- In a wafer pod's latch, this piece links a sliding plate to the curved track of a turning cam, so that the cam moves the plate 9 mm.
- Heights are from the top of the cam's disc, upward.
- Plate: glass-filled PBT, 2.8 mm thick, with a 3.2 mm through hole. Its top is at 4.2 mm while it slides. It is then lifted to 8.7 mm and must stay guided.
- Cam: acetal, with a track 3.4 mm wide cut through the 3 mm disc. Walls beside the track rise with the plate; the lower one ends at 4.4 mm. The fixed floor under the cam is at -3.5 mm.
- Deck above the lifted plate: underside at 9 mm, with a recess 7 mm across and 1 mm deep over the hole. Over the drawn-in plate, a rib comes down to 5.7 mm.
- Load: it pushes a plate of about 40 g along its rails, under 1 N.
- The latch is put together from above and runs without grease at 18 to 60 °C.
- Yearly need: 10,000.

A pin moulded on the plate would rub glass fibre along the acetal track. A separate roller of unfilled PEEK keeps the fibre out and runs dry.

It hangs by its head, free to turn in the plate's hole. The head is 5 mm across, too wide for the 3.2 mm hole, and 1 mm thick. With the plate lifted, that leaves 0.3 mm under the recess's roof, so the deck keeps the roller in and no clip is needed.

The shank is 3 mm thick, which leaves 0.4 mm of play in the track. Its length has to suit both heights of the plate. With the plate low, it must be over 4.2 mm to enter the track and under 7.7 mm to miss the floor. With the plate lifted, it needs over 4.3 mm to stay between the walls. At 6 mm it overlaps the cam by 1.7 mm or more in both places.

It is injection moulded in a hot tool that parts under the head, so the running surface has no seam. For release the shank tapers to 2.9 mm. The tip is chamfered to find the track.

CAD program (build123d, mm):

```python
"""Cam roller. Hangs by its head, free to turn in the plate's hole, so that no glass fibre rubs in the cam's track.
Here z = 0 is the underside of the head, which rests on the plate's top, and not the top of the cam's disc."""

from math import radians, tan
from build123d import *

DRAFT, FINE_DRAFT = 1, 0.6
ROLLER_D = 3
ROLLER_L = 6
ROLLER_HEAD_D = 5
ROLLER_HEAD_T = 1


def boss(d, start, end, draft=DRAFT, mode=Mode.ADD):
    """A drafted boss or recess."""
    height, plane = abs(end - start), Plane((0, 0, start), z_dir=(0, 0, end - start))
    add(Solid.make_cone(d / 2, d / 2 - height * tan(radians(draft)), height, plane), mode=mode)


with BuildPart() as roller:
    boss(ROLLER_HEAD_D, 0, ROLLER_HEAD_T)
    boss(ROLLER_D, 0, -ROLLER_L, FINE_DRAFT)
    chamfer(roller.edges().sort_by(Axis.Z)[0], 0.3)

result = roller.part
```
